A robot-shaped desk speaker needs a floor that closes its two-part body, carries a 42 g pouch cell upright and passes 100 N from the body to a glued foot pad of 25.5 mm radius and 1.0 thickness. Measured from the desk and the body's axis, the body offers a groove of 28.05 radius with a mouth of 26.55, from 1.7 to 3.4 up, and a notch 3.3 wide at the back; the cell is 40 wide, 10 thick and 52 high, its front face 6.6 behind the axis, with a foam pad of 28 x 20 on each face, 1.0 thick when squeezed and centred 18 up. The main board's rear face is 2.4 behind the axis, screw tubes at 24 to each side leave free height up to about 5.5, and 100,000 pieces a year are wanted.

The floor and the cell's holder can be one moulding, since everything on it points up. ABS in a plain two-plate mould does that without slides.

The disc is 2.4 thick with a tapered edge of 27.9 radius. The body's halves close round this edge and stand on its upper flank. Spread round the edge, 100 N is 100 / (2π × 27) = 0.6 N/mm, which is slight for a rim 1.5 thick at its root. A key 3.0 wide in the rear notch stops the base turning.

Two walls rise 27 and stand 12 apart at the pads, so a 10 cell squeezes each pad to 1.0. The front wall leaves about 1.6 of air to the main board. Its outer root is rounded to 0.8 against cracks; the rear wall has the same and two buttresses, for which there is room.

The cell stands in a pocket 0.8 deep with rounded edges. Low cheeks beside it end at 5.2, under the screw tubes. A flat at the front sinks the gate's mark.

The model, in OpenSCAD:

```openscad
// Base.

$fn = 96;

RIB = 1.2;
DRAFT = 1.0;
RIB_DRAFT = 0.6;  // on the cradle's two walls
FIT = 0.2;
ROOT_R = 0.8;
GATE_ROOM = 0.6;  // for a gate's mark, in a pocket or on a flat
WELL_TUBE_D = 6.8;
BODY_SCREWS = [for (x = [-1, 1], z = [9, 45]) [x * 24, z]];
BASE_R = 26.4;
BASE_EDGE_R = 27.9;
BASE_LOW = 1.0;
BASE_TOP = 3.4;
GROOVE_Z = 1.7;
BASE_KEY = 3.0;
CELL_SUNK = 0.8;
CELL_SIZE = [40.0, 10.0, 52.0];
CELL_CORNER = 3.0;
CRADLE_HIGH = 27.0;  // its height includes the protection board
CELL_PAD = [28.0, 20.0];
FOAM_FITTED = 1.0;
CRADLE_WALL = 1.6;  // a wall and an air gap keep the main board's heat and solder joints from the pouch
CRADLE_AIR = 1.6;
MAIN_Y = 2.4;
CELL_Y = MAIN_Y + CRADLE_AIR + CRADLE_WALL + FOAM_FITTED;
CELL_LOW = BASE_TOP - CELL_SUNK;
CRADLE_FRONT = CELL_Y - FOAM_FITTED;  // the inner faces of its two walls
CRADLE_REAR = CELL_Y + CELL_SIZE[1] + FOAM_FITTED;
CELL_MID = CELL_Y + CELL_SIZE[1] / 2;
SINK = 0.4;  // how deep the walls, the buttresses and the key reach into the base

// The base's tapered edge as (r, z). The body stands on its upper flank.
function base_edge() =
    let (low = GROOVE_Z + FIT)
    [[BASE_R, low], [BASE_EDGE_R, low + 0.25], [BASE_EDGE_R, BASE_TOP - 0.25], [BASE_R, BASE_TOP]];

function arc(centre, r, from, to, steps) =
    [for (i = [0 : steps])
        let (a = from + (to - from) * i / steps)
        centre + r * [cos(a), sin(a)]];

module disc() {
    difference() {
        rotate_extrude($fn = 240)
            polygon(concat([[0, BASE_LOW], [BASE_R, BASE_LOW]], base_edge(), [[0, BASE_TOP]]));
        // a flat sinks the gate's mark
        translate([-10, -BASE_EDGE_R - 1, 0])
            cube([20, 1 + GATE_ROOM, BASE_TOP + 1]);
    }
}

// A wall of the cradle, its inner face at y = 0, its outer face and rounded root towards +y.
module cradle_wall() {
    wide = CELL_PAD[0] + 3;
    inner = -0.15;
    outer = CRADLE_WALL + 0.05;
    slope = tan(RIB_DRAFT);
    root = ROOT_R * tan((90 - RIB_DRAFT) / 2);  // from the corner to where the root's arc ends
    intersection() {
        rotate([90, 0, 90])
            linear_extrude(wide + 2, center = true)
                polygon(concat(
                    [[inner, -SINK], [outer + root, -SINK]],
                    arc([outer + root, ROOT_R], ROOT_R, 270, 180 + RIB_DRAFT, 24),
                    [[outer - CRADLE_HIGH * slope, CRADLE_HIGH],
                     [inner + CRADLE_HIGH * slope, CRADLE_HIGH],
                     [inner, 0]]));
        // the drafted ends
        rotate([90, 0, 0])
            linear_extrude(10, center = true)
                polygon([
                    [-wide / 2 - slope, -1],
                    [wide / 2 + slope, -1],
                    [wide / 2 - (CRADLE_HIGH + 1) * slope, CRADLE_HIGH + 1],
                    [-wide / 2 + (CRADLE_HIGH + 1) * slope, CRADLE_HIGH + 1]]);
    }
}

// The cell's pocket, with a rounded lower edge.
module pocket() {
    r = CELL_CORNER + ROOT_R;
    x = (CELL_SIZE[0] + 2 * ROOT_R + 0.1) / 2 - r;
    y = (CELL_SIZE[1] + 2 * ROOT_R + 0.1) / 2 - r;
    hull()
        for (i = [-1, 1], j = [-1, 1])
            translate([i * x, j * y, 0])
                rotate_extrude()
                    polygon(concat(
                        [[0, 0]],
                        arc([CELL_CORNER, ROOT_R], ROOT_R, -90, 0, 24),
                        [[r, 2 * CELL_SUNK], [0, 2 * CELL_SUNK]]));
}

// A centred block that narrows upwards on all four sides; it has its size at z = 0 and its foot at -SINK.
module drafted(size, high, draft) {
    slope = tan(draft);
    foot = size + 2 * SINK * slope * [1, 1];
    top = size - 2 * high * slope * [1, 1];
    translate([0, 0, -SINK])
        linear_extrude(high + SINK, scale = [top[0] / foot[0], top[1] / foot[1]])
            square(foot, center = true);
}

module base() {
    difference() {
        union() {
            disc();
            // the cradle's two walls
            translate([0, CRADLE_FRONT, BASE_TOP])
                mirror([0, 1, 0])
                    cradle_wall();
            translate([0, CRADLE_REAR, BASE_TOP])
                cradle_wall();
        }
        // the cell's; its rounded edge runs up into both walls
        translate([0, CELL_MID, CELL_LOW])
            pocket();
    }

    // cheeks beside the cell
    cheek_high = BODY_SCREWS[0][1] - WELL_TUBE_D / 2 - CELL_LOW - 0.4;
    for (s = [-1, 1])
        translate([s * (CELL_SIZE[0] / 2 + 0.3 + RIB / 2), CELL_MID, CELL_LOW + cheek_high / 2])
            cube([RIB, 6, cheek_high], center = true);

    // buttresses
    for (s = [-1, 1])
        translate([s * 10, CRADLE_REAR + 1 + 4.5 / 2, BASE_TOP])
            drafted([RIB, 4.5], 5, DRAFT);

    // key
    translate([-BASE_KEY / 2, BASE_EDGE_R - 0.1 - 2.5, BASE_TOP - SINK])
        cube([BASE_KEY, 2.5, 1.6]);
}

base();
```
